A hydraulic ram lifts the boom of a camera crane and needs a pivot pin at each end, two a year. The ram's eye is 40 mm wide and bushed for a 25 mm pin. It swings by up to 75 deg between two lugs, each 12.7 mm thick, whose inner faces are 41 mm apart and whose holes are reamed to 25 mm. The ram pushes with up to 23.7 kN and also pulls. A cap 8 mm thick closes each hole from outside and must seat on the lug; its screw is an M10, 25 mm long. The pin has to come out again for service.

The pin works in double shear and bending. With 11.85 kN in each lug, acting 16.9 mm outside the middle of each half of the eye, the bending is 200 N m. On a 24.95 mm pin that is 200,000 / 1,525 = 131 MPa, reversed whenever the ram changes from push to pull, so I choose 42CrMo4.

It is ground to 24.95 mm, which leaves 0.05 mm in the reamed holes: it slides in by hand and doesn't rattle. A 1 mm chamfer leads it in.

The length is 65.8 mm, 0.6 mm less than over the lugs, so the caps seat on the lugs and not on the pin. Each end has an M10 thread 22 mm deep for the cap's screw, which also serves to draw the pin. The threads reach in past the shear planes, where 410 mm² remains and the shear is 29 MPa.

The model, in CadQuery:

```python
"""Ram pin."""

import math
import cadquery as cq

PLATE13 = 12.7
PITCH = {3: 0.5, 4: 0.7, 5: 0.8, 6: 1, 8: 1.25, 10: 1.5, 12: 1.75, 16: 2, 20: 2.5}  # ISO metric coarse
SHAFT_LEAD_IN = 1
END_GAP = 0.3
RAM_EYE_W = 40
ROD_SHAFT = 24.95


def tan(degrees):
    return math.tan(math.radians(degrees))


FLIP = cq.Location((0, 0, 0), (1, 0, 0), 180)


def bore(part, diameter, depth, places, point=False):
    """Holes down from each place, flat-ended or with the drill's point."""
    tip = diameter / 2 * tan(31) * point
    tool = (
        cq.Workplane("XZ")
        .polyline([(0, -depth - tip), (diameter / 2, -depth), (diameter / 2, 2), (0, 2)])
        .close()
        .revolve(360, (0, 0, 0), (0, 1, 0))
    )
    for place in places:
        part = part.cut(tool.val().moved(place))
    return part


def tapped(part, size, depth, places, pitches=PITCH):
    """Blind tapped holes down from each place, drilled three pitches deeper."""
    part = bore(part, round(size - pitches[size] + 0.01, 1), depth + 3 * pitches[size], places, point=True)
    return bore(part, size, depth, places)


RAM_FORK = RAM_EYE_W / 2 + 0.5
diameter = ROD_SHAFT
length = 2 * (RAM_FORK + PLATE13 - END_GAP)
screws = True
lead_in = SHAFT_LEAD_IN

shaft = (
    cq.Workplane("XY")
    .cylinder(length, diameter / 2)
    .edges("%CIRCLE")
    .chamfer(min(lead_in, diameter / 12))
)
if screws:
    end = cq.Location((0, 0, length / 2))
    shaft = tapped(shaft, 10, 22, [end, FLIP * end])

result = shaft
```
